In an electric gripper, a motor turns this spindle and the spindle moves a bronze crosshead, which closes the fingers. Lengths run from the outer face of its ball bearing, positive toward the fingertips.

- Bearing: 10 mm bore, from -8 to 0, inner ring 15.1 mm outside. It takes the thrust both ways.
- Motor hub: 10 mm press bore, from -23 to -8. Hub and bearing must be clamped together.
- Crosshead: 8 mm thick, threaded to suit, its middle only 11 mm wide. Its centre travels from 20.5 to 5.5 mm in 2 s at 450 rpm.
- Pull on the crosshead: 620 N, with at most 0.6 N m from the motor. It must hold with the power off.
- A 4 mm bore bush from 24.5 to 32.5 steadies the far end.
- A 4 x 2 mm magnet in the rear end faces a sensor chip at -29.4, 1 to 3 mm away.
- 120 a year.

Fifteen millimetres in 2 s at 450 rpm is 15 turns, so the lead is 1 mm: a plain M6 thread. Greased, at a friction of 0.15, it needs 620 x (0.159 + 0.15 x 2.68 / 0.866) = 386 N mm, inside the motor's 0.6 N m. An M8 would need about 0.51 and leave the crosshead little metal. At so fine a lead, friction holds the load with the power off.

I turn it from 303 stainless, which cuts cleanly and is practically non-magnetic round the sensor's magnet.

A 13 mm collar stops against the bearing's inner ring. Behind it a 10.01 mm journal carries bearing and hub, and a thin nut on an M8 tail draws both against the collar. The nut must be brass: it reaches round the magnet, and a steel one would draw off part of the field. The tail ends at -27.5, which puts the magnet 1.9 mm from the chip.

Both threads end in a relief. The M6 one is 4.6 mm across, so 620 N pulls at 37 MPa and the torque adds 20 MPa of shear. The tip is 3.95 mm, a running fit in the bush.

The part in CadQuery (millimetres):

```python
"""Gripper spindle. A nut on its tail draws rotor hub and bearing against the collar. The encoder's magnet lies in the end of the tail.

z runs toward the fingertips, and the bearing's outer face, the brief's zero, lies at z = 42 (CUP_END).
"""

import cadquery as cq

GAP = 0.5
CUP_END = 42
CUP_FLOOR = 9.5
HAND_STATOR, HAND_ROTOR, HAND_BALL = (50, 16), (30, 35, 10), (6000, 10, 15.1, 26, 8)
MAGNET = (4, 2)
SPINDLE_COLLAR = (13, 1)
SPINDLE_TAIL = 8
SPINDLE_TIP = 4
RELIEF_L = 2
STATOR_TOP = CUP_END - CUP_FLOOR - GAP
ROTOR_Z = STATOR_TOP - (HAND_STATOR[1] + HAND_ROTOR[2]) / 2
TAIL_Z = ROTOR_Z - SPINDLE_TAIL / 2 - GAP
PALM_END = 76
CROSSHEAD = (33, 8, 11)
CROSS_PIN_AT = (12.5, 62.5)
SPINDLE = (6, 1)
BRIDGE = CROSS_PIN_AT[1] + CROSSHEAD[1] / 2
METRIC = {2.5: (0.45, 2.05, 2.9, 4.5, 2), 3: (0.5, 2.5, 3.4, 5.5, 2.5), 4: (0.7, 3.3, 4.5, 7, 3), 5: (0.8, 4.2, 5.5, 8.5, 4),
          6: (1, 5, 6.6, 10, 5), 8: (1.25, 6.8, 9, 13, 6), 12: (1.75, 10.2, 13.5, 18, 10)}
LEAD_IN = 0.3


def rod(d, z0, z1):
    return cq.Workplane("XY", origin=(0, 0, z0)).circle(d / 2).extrude(z1 - z0)


def relief_d(m):
    return m - 1.4 * METRIC[m][0]


RUN = 0.05  # the tip's running play in its bush

COLLAR_END = CUP_END + SPINDLE_COLLAR[1]

tail = rod(SPINDLE_TAIL, TAIL_Z, ROTOR_Z).faces("<Z").edges().chamfer(LEAD_IN)
tail_relief = rod(relief_d(SPINDLE_TAIL), ROTOR_Z, ROTOR_Z + RELIEF_L)
seat = rod(HAND_BALL[1] + 0.01, ROTOR_Z + RELIEF_L, CUP_END).faces("<Z").edges().chamfer(LEAD_IN)
collar = rod(SPINDLE_COLLAR[0], CUP_END, COLLAR_END).edges("%CIRCLE").chamfer(LEAD_IN)
thread_relief = rod(relief_d(SPINDLE[0]), COLLAR_END, COLLAR_END + RELIEF_L)
thread = rod(SPINDLE[0], COLLAR_END + RELIEF_L, BRIDGE - 0.2).faces(">Z").edges().chamfer(LEAD_IN)
tip = rod(SPINDLE_TIP - RUN, BRIDGE - 0.2, PALM_END - 1).faces(">Z").edges().chamfer(LEAD_IN)

result = (
    tail.union(tail_relief)
    .union(seat)
    .union(collar)
    .union(thread_relief)
    .union(thread)
    .union(tip)
    .cut(rod(MAGNET[0] + 0.1, TAIL_Z, TAIL_Z + MAGNET[1]))
)
```
